A gripper swings on a 12.7 mm hexagon shaft that is clamped in a lift carriage. We need the piece that keeps the gripper centred along the shaft, one on each side: four a year.

Measure x along the shaft from the carriage's middle. The metal shaft clamp ends at 58.35. The bearing's inner ring, which stands still with the shaft, begins at 80.94 and is 19.4 across; the outer ring turns. The gripper's side plate turns at 82.55. On one side two screw heads turn with it, 32 and 40 mm from the axis; they stand 2.75 mm inward from the plate, to 79.8. The carriage's two plates are 38.1 apart, centred on the shaft, and end at 61; a lip of the lower one runs on to 68 in front. A rod of the gripper sweeps past 55 mm from the axis, through 120 degrees.

The clamp takes all the torque. In a 5 g knock the gripper and its crate push along the shaft with 210 N. Indoor use.

The block only has to fill a length and bear a push along the shaft, so PETG will do, printed on its inner face with supports under the overhang. The push then presses the layers together.

A 13.1 mm hexagon bore slides over the shaft and keeps the block from turning. It runs from x 58.5 to 80.79, which leaves 0.15 mm of play at each end. The last 2.4 mm is a round boss of 19 mm, so it touches only the bearing's still inner ring. On that face 210 N makes 1.6 MPa.

The foot, 38 mm wide, reaches 2.5 mm in between the plates. Outside them stands a cheek 54 mm wide and 60 high, 4.15 mm clear of the turning side plate. Its upper corners lie 49 mm from the axis, inside the rod's sweep. A half-round of 17 mm radius and two 3.5 mm holes are cut in its upper edge.

The screw heads on one side set the cheek's outer face, at x 78.4. They pass it with 1.4 mm to spare, and 1.25 mm once the play at the boss is taken up. The block can also lean in its loose bore: 0.46 mm of slack across the corners, over a length of 22.3 mm, moves the cheek by 0.9 mm at the heads' outer edge, 45 mm from the axis. That still leaves 0.3 mm. A cheek 1 mm thicker would have only 0.25 mm before it leans, and could rub.

The part in CadQuery (millimetres):

```python
"""Wrist block. Spaces an intake plate from the carriage; the origin lies on the wrist's axis, at the middle of the carriage."""

import math

import cadquery as cq

THICK = 4.76
PRINTED_HEX = 13.1
BEARING_W = 7.94
FLANGE_W = 1.57
SPACER_D = 19
BLOCK_H = 38.1
CARRIAGE_HALF = 61
WRIST_FOOT = (58.5, 19)
WRIST_CHEEK = (78.4, 27, 60)  # the outer face stands 1.4 clear of the screw heads that turn past it
WRIST_CRADLE = 17
WRIST_HORN = (3.5, 8)
INTAKE_W = 165.1
INTAKE_OUT = INTAKE_W / 2 + THICK

(inside, foot), (outside, half, high) = WRIST_FOOT, WRIST_CHEEK
top = high - BLOCK_H / 2

cheek = (
    cq.Workplane("YZ", origin=(CARRIAGE_HALF + 0.5, 0, (high - BLOCK_H) / 2))
    .rect(2 * half, high)
    .extrude(outside - CARRIAGE_HALF - 0.5)
    .edges("|X")
    .fillet(2)
)
cradle = cq.Workplane("YZ", origin=(0, 0, top)).circle(WRIST_CRADLE).extrude(INTAKE_OUT)
base = (
    cq.Workplane("YZ", origin=(inside, 0, 0))
    .rect(2 * foot, BLOCK_H)
    .extrude(outside - inside)
)
spacer = (
    cq.Workplane("YZ", origin=(outside, 0, 0))
    .circle(SPACER_D / 2)
    .extrude(INTAKE_OUT + FLANGE_W - BEARING_W - outside - 0.15)
)
hexagon = (
    cq.Workplane("YZ")
    .polygon(6, PRINTED_HEX / math.cos(math.pi / 6))
    .extrude(INTAKE_OUT)
)
horns = (
    cq.Workplane("XY", origin=((CARRIAGE_HALF + outside) / 2, 0, top))
    .rarray(1, half + WRIST_CRADLE, 1, 2)
    .circle(WRIST_HORN[0] / 2)
    .extrude(-WRIST_HORN[1])
)

result = cheek.cut(cradle).union(base).union(spacer).cut(hexagon).cut(horns)
```
